Forty of these are needed a year. Each holds a spring and an acetal wedge that presses into a groove of a sliding pole and keeps it from turning.

Measure from the pole's axis outward. The pole's radius is 16. The wedge is 13.9 in diameter and 25 long, with its tip at 13 from the axis. Behind it sits a coil spring of 13.5 outside diameter, which must be 21 long when fitted and then gives 170 N. A tail on the wedge, 8 in diameter and 20 long, lies inside the spring. It must meet the housing after 1 mm, so that the pole can't push the wedge out of its groove. The housing screws into an M20 × 1.5 hole in a painted aluminium guide tube, whose wall runs from 22 to a 25 mm spot face at 29.5.

Above and below every second one, 21 from its axis, stand nuts 15 across their corners. At each end of its travel the pole runs against the wedges, with up to 420 N on each. Salt water; taken out for cleaning.

The spring's length is what must be right, so the floor's place comes first. Tip at 13, wedge 25 and spring 21 put it 59 from the axis, or 29.5 beyond the seat. The wedge's tail ends at 58, so the floor also stops the wedge after 1 mm. The shoulder seats hard on the spot face, so the force needs no adjusting.

It is turned from 316, which stands salt water and whose thread survives repeated removal. The guide's aluminium thread does not without help: next to stainless steel it corrodes in salt water, and can seize. Thread and shoulder must get a waterproof anti-seize paste without copper or graphite each time the housing is fitted. The bore is 14, leaving the acetal 0.1 to swell, with a small lead-in at the mouth. Behind the floor is a 4 mm end wall.

The threaded nose is 10.5 long and ends 19 from the axis. That clears the pole by 3 and supports the wedge to within 6.5 of its tip when the pole runs against it. A relief groove behind the thread lets the shoulder close.

The head is 24 across, which passes the neighbouring nuts by 1.5. Two flats take a 21 mm spanner.

The part in CadQuery (millimetres):

```python
"""Wedge housing: z = 0 at the shoulder's seat, 29.5 from the pole's axis, and z points away from the pole."""

import cadquery as cq

LEAD_IN = 0.5
POLE_D = 32
WEDGE_L = 25
KEYWAY_DEEP = 3.5
WEDGE_CLEAR = 0.5
WEDGE_TIP = POLE_D / 2 - KEYWAY_DEEP + WEDGE_CLEAR
SPRING_L = 21
HOUSING_THREAD, HOUSING_D, HOUSING_BORE, HOUSING_SEAT, HOUSING_NOSE, HOUSING_FLATS, HOUSING_RELIEF = 20, 24, 14, 29.5, 10.5, (21, 8), (17.8, 2.5)
HOUSING_FLOOR, SPANNER_PLAY = WEDGE_TIP + WEDGE_L + SPRING_L - HOUSING_SEAT, 0.04


def turn(corners):
    """Revolves corners (radius, z) about z."""
    return cq.Workplane("XZ").polyline(corners).close().revolve(360, (0, 0), (0, 1))


def drive_flats(across, play, z0, z1):
    """Two flats on a shaft's end, with so much play in a hole or spanner of that width."""
    return (
        cq.Workplane("XY", origin=(0, 0, z0))
        .rarray(2 * across - play, 1, 2, 1)
        .rect(across, 2 * across)
        .extrude(z1 - z0)
    )


r, neck, bore, end = HOUSING_THREAD / 2, HOUSING_RELIEF[0] / 2, HOUSING_BORE / 2, HOUSING_FLOOR + 4
housing = turn([(0, end), (HOUSING_D / 2, end), (HOUSING_D / 2, 0), (neck, 0), (neck, -HOUSING_RELIEF[1]), (r, -HOUSING_RELIEF[1]), (r, 1 - HOUSING_NOSE), (r - 1, -HOUSING_NOSE),
                (bore + LEAD_IN, -HOUSING_NOSE), (bore, LEAD_IN - HOUSING_NOSE), (bore, HOUSING_FLOOR), (0, HOUSING_FLOOR)])
housing = housing.cut(drive_flats(HOUSING_FLATS[0], SPANNER_PLAY, end - HOUSING_FLATS[1], end))

result = housing
```
